A mower's cutting head and engine rock through 15.7 degrees on two of these, one in each side wall, so 600 are made a year. From the outer face of a steel boss inward, the boss has a 25 mm bore for 30 mm. A plastic bush of 25 mm bore follows, from 31.5 to 53, in an eye that ends at 65. The boss is 60 mm across, with three M6 threads on a 44 mm circle in its outer face. The head weighs 2 kN and at rest puts 3.8 kN on the lift actuator, which can hold 18. A jolt that takes the actuator that far makes 9.5 kN of the head's 2, and together they put 13.7 kN on each side. The joint must come apart from outside, and only the bush may wear. Mud and water reach it.

The pin must not turn in the steel boss, or the boss would wear instead of the bush. So it has a head, 60 mm across and 6 thick, with three 6.6 mm holes for the boss's threads. Undo three screws and the pin draws out.

It is turned from C45 bar to 24.85 mm, which leaves 0.15 to slide into the boss with its zinc plating. The shank is 65 long and passes right through the eye, and its end is chamfered 1 mm to find the bush.

From the bush's middle to the boss is 12.3 mm, so 13.7 kN bends the pin with 169 N m. On 1,507 mm³ that is 112 MPa. The bush sees about 27 MPa over its 20 mm.

The part in CadQuery (millimetres):

```python
"""Pivot pin."""

import cadquery as cq

CLEAR = {3: 3.4, 4: 4.5, 6: 6.6, 8: 9, 10: 11, 12: 13, 20: 21}  # clearance holes, by thread
TUB_T = 5
TUB_IN = 268
TUB_OUT = TUB_IN + TUB_T
LEAD_IN = 1
PIVOT_D = 25
PIVOT_HEAD_D = 60
PIVOT_HEAD_T = 6
PIVOT_PCD = 44
PIVOT_BOSS_L = 25
PIVOT_PLAY = 0.15
EYE_L = 32
EYE_END = 265
PIVOT_PIN_L = TUB_OUT + PIVOT_BOSS_L - (EYE_END - EYE_L)

pin = (
    cq.Workplane("XY")
    .circle(PIVOT_HEAD_D / 2)
    .extrude(PIVOT_HEAD_T)
    .faces("<Z")
    .workplane()
    .circle((PIVOT_D - PIVOT_PLAY) / 2)
    .extrude(PIVOT_PIN_L)
    .faces("<Z or >Z")
    .edges()
    .chamfer(LEAD_IN)
    .faces(">Z")
    .workplane()
    .polarArray(PIVOT_PCD / 2, 0, 360, 3)
    .hole(CLEAR[6])
)

result = pin
```
